A row of hydraulic pumps hangs under a truck's subframe, driven by a cardan shaft. Design the bracket that holds the front flange. A second one carries the tail.

Datum is the pumps' axis, seen along it.
- The flange is 190 mm square, with a 160 mm pilot 9 mm deep and four M16 screws on a 200 mm circle at 45°. The screws come from the pump's side.
- The subframe rail's inner face is 160 mm to one side. The rail spans from 150 to 310 mm above the axis, and its corners are rounded to 16 mm.
- The truck's frame rail lies under it, from 150 mm above the axis to 140 mm below. Its flanges reach in to the same 160 mm, and the bracket passes them when the subframe is let down on the truck.

The pumps weigh 125 kg, and their drive torque reaches 590 Nm. Road spray, vibration. Ten a year.

One flat plate can reach from the rail to the flange, so there is nothing to bend. It is laser-cut from S355, tapped, and painted after welding.

Thickness follows from the threads: 20 mm gives the M16 screws 1.25 diameters. The pilot bore is 160.4 mm. Around it the plate reaches 105 mm from the axis, which leaves 26 mm of metal outside the screw holes.

The welded edge runs from 166 to 294 mm above the axis, so it stays on the rail's flat and off its rounded corners. Below it the plate steps in by 15 mm, which clears the frame rail's flanges. Drive torque plus half the pumps' weight bends that edge in the plate's plane: (590 + 98) Nm / (20 x 128² / 6 mm³) = 13 N/mm². The low stress leaves room for vibration.

The part in FreeCAD (millimetres):

```python
"""Pump hanger."""

import math
import FreeCAD as App
import Part
from FreeCAD import Vector


def polar(radius, degrees, centre=(0, 0)):
    return centre[0] + radius * math.cos(math.radians(degrees)), centre[1] + radius * math.sin(math.radians(degrees))


def bolt_circle(diameter, count, first=0, centre=(0, 0)):
    return [polar(diameter / 2, first + 360 * k / count, centre) for k in range(count)]


BACK = Vector(0, 1, 0)
SLIP = 0.4  # play of the pumps' pilot in the cut bore
RAIL_X = 390
RAIL_TOP = 1080
PTO_AT = (150, 930)
PUMP_HANGER_T = 20
OIL_PUMPS_PILOT = 160
OIL_PUMPS_BOLTS = bolt_circle(200, 4, 45)
SUB_X = RAIL_X - 40
SUB_HEIGHT = 160
SUB_TOP = RAIL_TOP + SUB_HEIGHT
SUBFRAME_RAIL_WIDTH = 80


def prism(start, end, corners):
    """A prism along Y through corners (u, v), or (u, v, radius) where they are rounded."""
    points = [Vector(corner[0], start, corner[1]) for corner in corners]
    solid = Part.Face(Part.makePolygon(points + points[:1])).extrude(BACK * (end - start))
    for u, v, *radius in corners:
        if radius:
            middle = Vector(u, (start + end) / 2, v)
            edge = min(solid.Edges, key=lambda e: e.CenterOfMass.distanceToPoint(middle))
            solid = solid.makeFillet(radius[0], [edge])
    return solid


def rounds(start, end, diameter, *centres):
    return [Part.makeCylinder(diameter / 2, end - start, Vector(u, start, v), BACK) for u, v in centres or [(0, 0)]]


def pump_hanger_outline():
    """About the pumps' axis, from the inner face of the left subframe rail."""
    rail, top = SUB_X - SUBFRAME_RAIL_WIDTH / 2 - PTO_AT[0], SUB_TOP - 16 - PTO_AT[1]
    return [(rail, top - SUB_HEIGHT + 32), (rail, top), (40, top, 30), (-105, 105, 30), (-105, -105, 25), (105, -105, 25), (rail - 15, top - SUB_HEIGHT + 32, 10)]


piece = prism(-PUMP_HANGER_T, 0, pump_hanger_outline())
piece = piece.cut(rounds(-PUMP_HANGER_T, 0, OIL_PUMPS_PILOT + SLIP))
piece = piece.cut(rounds(-PUMP_HANGER_T, 0, 16, *OIL_PUMPS_BOLTS))

result = piece
Part.show(result)
```
